- Carries the mixer's geared motor at the front of a wagon's frame; 30 a year.
- Datum: the motor shaft's axis, which lies lengthwise, 425 mm above the floor.
- Frame rails: upright inner faces 370 mm to each side, from 45 below the axis to 155 above, with corners rounded to 12 mm.
- Motor: flange 300 mm across, with a 230 mm spigot and four M12 threads on a 265 mm circle at 45°. It hangs forward from its flange, weighs 145 kg and has its centre of mass about 350 mm ahead.
- A jointed shaft leaves to the rear through the middle.
- Starting torque: 530 Nm. The wagon also jolts over gutters.
- Keep at least 230 mm of ground clearance. Wet manure splashes up from below.

The motor tries to do two things: turn about its shaft and nod forward. A single 12 mm plate of S355, welded between the rails, resists both.

The starting torque is mild, at 530 / 0.74 = 720 N up on one rail and down on the other. Nodding is worse: 145 × 9.81 × 0.35 = 500 Nm, half of which twists the plate on each side of the flange. At its ends, held over 176 mm, that gives 3 × 250,000 / (176 × 12²) = 30 MPa, so jolts of several times the weight are still safe.

The plate's ends are 195 mm high, of which the rails' rounded corners leave 176 mm on the flat for the weld. Its lower edge dips to 165 mm under the axis, which backs the whole flange and leaves 260 mm to the floor, then slopes up to the rails.

Laser cutting gives the 230.4 mm spigot hole and four 13.5 mm bolt holes in one setting, so the motor centres itself without machining. Two 70 mm holes lie to the sides. Beside them 170 mm of plate is left, and the twist there reaches 31 MPa.

The part in CadQuery (millimetres):

```python
"""Motor plate, drawn lying flat: x runs across the wagon, y up and z to the rear; the shaft's axis is x = y = 0, and the motor's flange lies on z = 0."""

import cadquery as cq

RAIL = (100, 200, 6)
RAIL_Y = 420
RAIL_Z = 480
RAIL_TOP = RAIL_Z + RAIL[1] / 2
SHAFT_Z = 425
MOTOR_PLATE_T = 12
MOTOR_PCD = 265
MOTOR_SPIGOT = 230


def make_motor_plate():
    half, top = RAIL_Y - RAIL[0] / 2, RAIL_TOP - SHAFT_Z
    edge = [(-half, top), (-half, -40), (-150, -165), (150, -165), (half, -40), (half, top)]
    return (
        cq.Workplane("XY")
        .polyline(edge)
        .close()
        .extrude(MOTOR_PLATE_T)
        .edges("|Z")
        .edges("<Y")
        .fillet(60)
        .faces(">Z")
        .workplane(origin=(0, 0, 0))
        .hole(MOTOR_SPIGOT + 0.4)
        .polarArray(MOTOR_PCD / 2, 45, 360, 4)
        .hole(13.5)
        .pushPoints([(-290, 70), (290, 70)])
        .hole(70)
    )


result = make_motor_plate()
```
